To lower a hydraulic stacker, the operator turns a long rod, which backs away from a valve ball in the steel valve block. A fixed piece on the block must guide the rod, turn its rotation into lift, and give its seal a bore. Lengths count along the rod from the block's top face.

- The rod leans 13 degrees from upright. The block has a 20 mm seat, square to the rod and 4 mm deep at its centre.
- Rod: a plain part 8.95 mm across from -2 to 26 mm, with an O-ring at 9 to 11.8 mm for a 9 mm bore. Above that is an M12 thread, from 26 to 49 mm.
- Travel: 75 degrees of turn, up to 0.4 mm of lift.
- Thrust along the rod: under 100 N from the ball.
- Oil around the rod is at tank pressure.
- The ball is 4 mm, on a 2 mm hole, so the rod must stay in line with the seat.
- 2,000 a year, indoor use.

Thrust and pressure are both low, so mild steel is enough, and it welds to the block without trouble. The piece is a turned sleeve, 44 mm long and 19.9 mm across. Its lower 4 mm drop into the leaning seat, which sets the angle; the weld holds it there and keeps the oil in. The sleeve is 0.1 mm loose in the seat and has no seal there, so the weld must run all the way round without a gap.

One axis has to serve the seal, the thread and the ball, so bore and thread are cut in one chucking. The 9 mm bore runs up from the lower end and is still full size about 3 mm above the O-ring.

The upper 22 mm are tapped M12, from 18 to 40 mm. The rod's thread begins at 26 mm, so 14 mm are engaged, and 8 mm of free thread lie below for the rod to screw down as the seat wears. The core hole goes 3 mm deeper than the thread, for the tap's run-out.

A 1 mm chamfer finishes the top's outer edge. The sleeve is powder coated outside with the pump body.

The part in FreeCAD (millimetres):

```python
"""Release neck."""

from math import radians, tan

import FreeCAD as App
import Part
from FreeCAD import Vector

CONE = tan(radians(31))  # a drill's point, per unit of radius
PLAY = 0.05  # comes off every shaft that runs or slips in
RUN_OUT = 3  # length of a thread's relief, and of the core hole beyond a tap
ROD_D = 12
ROD_LAND = 9
NECK_D, NECK_SUNK, NECK_L, NECK_TAP = 20, 4, 44, 22


def drill(d, depth, top):
    """A drill with its point, reaching down the z axis from a height."""
    point = d / 2 * CONE
    shank = Part.makeCylinder(d / 2, depth, Vector(0, 0, top - depth))
    tip = Part.makeCone(0, d / 2, point, Vector(0, 0, top - depth - point))
    return shank.fuse(tip)


d, top = NECK_D - 2 * PLAY, NECK_L - NECK_SUNK
neck = Part.makeCylinder(d / 2, NECK_L, Vector(0, 0, -NECK_SUNK))
neck = neck.makeChamfer(1, [e for e in neck.Edges if e.BoundBox.ZMin > top - 0.1])
neck = neck.cut(Part.makeCylinder(ROD_LAND / 2, NECK_L, Vector(0, 0, -NECK_SUNK)))
neck = neck.cut(Part.makeCylinder(ROD_D / 2, NECK_TAP, Vector(0, 0, top - NECK_TAP)))
neck = neck.cut(drill(10.2, NECK_TAP + RUN_OUT, top)).removeSplitter()

result = neck
Part.show(result)
```
